Datum: the joint face between a robot's forearm tube and its wrist fork, on their common axis; forward is toward the wrist.

- Holds the bearings of a bevel pinion and keeps the wrist's grease out of the forearm.
- Fork: an 86 mm bore, 6 mm deep. Ahead of it is a chamber only 42 mm wide.
- Tube: an 86 mm bore, 6.1 mm deep, then 76 mm clear. The first 1.6 mm of the bore are widened to 91.4 mm for an 86 × 2 mm O-ring, which seals the joint.
- Two 20 × 32 × 7 ball bearings stand from 0 to 14 mm forward. The pinion's collar bears on the front inner ring.
- A 15 × 24 × 7 lip seal on the pinion's hollow shaft stands from 3 to 10 mm behind the joint.
- Load: about 150 N at the pinion's teeth.
- Tube and fork are screwed together round it.
- Yearly need: 60.

I let the joint itself hold this part. A disc of 85.95 mm, 12 mm thick, lies half in the fork and half in the tube, with 0.1 mm to spare lengthwise. It needs no screws, and it also centres the two on each other.

A 40 mm hub runs 8 mm forward of the disc and 6 mm behind it. The 42 mm chamber sets that diameter, and 4 mm of wall remain round the bearings. With 150 N at the teeth that is ample, so 6061 aluminium will do and saves mass at the far end of the arm.

Every surface is round and on one axis, so the part is turned from bar. The 32 mm bearing bore ends at a shoulder with a 28 mm opening, which touches only the outer ring. Behind it come the 24 mm seat for the seal and a 20 mm hole, whose edge stops the seal.

The model, in FreeCAD:

```python
"""Pinion carrier. It is turned about z, forward is +z, and the joint face lies at z = -133."""

import math
import FreeCAD as App
import Part
from FreeCAD import Vector

BEARINGS = {6804: dict(outside=32, width=7)}
LEAD_IN = 0.5
PLAY = 0.05
TUBE_SEAL = dict(outside=24, width=7)  # keeps the wrist's grease out of the forearm tube
CARRIER = dict(d=86, x=(-139, -127), boss=(40, -119), rear=-145, seal_at=-143, bearing=6804)


def revolved(profile):
    """Turns (radius, height) about the z axis."""
    points = [Vector(r, 0, z) for r, z in profile]
    face = Part.Face(Part.makePolygon(points + points[:1]))
    return face.revolve(Vector(0, 0, 0), Vector(0, 0, 1), 360)


def stepped(start, *steps, inside=False, lead=LEAD_IN):
    """The line of a shaft or bore from steps (diameter, end), with a lead-in on every outer corner."""
    sign, line = -1 if inside else 1, []
    for k, (d, end) in enumerate(steps):
        rises = [sign * (d - steps[n][0]) / 2 if 0 <= n < len(steps) else math.inf for n in (k - 1, k + 1)]
        first, last = (min(lead, max(rise, 0), (end - start) / 3) for rise in rises)
        line += [(d - 2 * sign * first, start), (d, start + first), (d, end - last), (d - 2 * sign * last, end)]
        start = end
    return [p for k, p in enumerate(line) if not k or math.dist(p, line[k - 1]) > 1e-6]


def bored(start, *steps):
    return stepped(start, *steps, inside=True)


def turn(outside, inside):
    """Both lines are (diameter, z) from one end to the other."""
    return revolved([(d / 2, z) for d, z in outside + inside[::-1]])


def carrier_blank():
    ring, (hub, front), floor = BEARINGS[CARRIER["bearing"]], CARRIER["boss"], CARRIER["seal_at"]
    outside = stepped(
        CARRIER["rear"],
        (hub, CARRIER["x"][0]),
        (CARRIER["d"] - PLAY, CARRIER["x"][1]),
        (hub, front),
    )
    inside = bored(
        CARRIER["rear"],
        (TUBE_SEAL["outside"] - 4, floor),
        (TUBE_SEAL["outside"], floor + TUBE_SEAL["width"] + LEAD_IN),
        (ring["outside"] - 4, front - 2 * ring["width"]),
        (ring["outside"], front),
    )
    return turn(outside, inside)


result = carrier_blank()
Part.show(result)
```
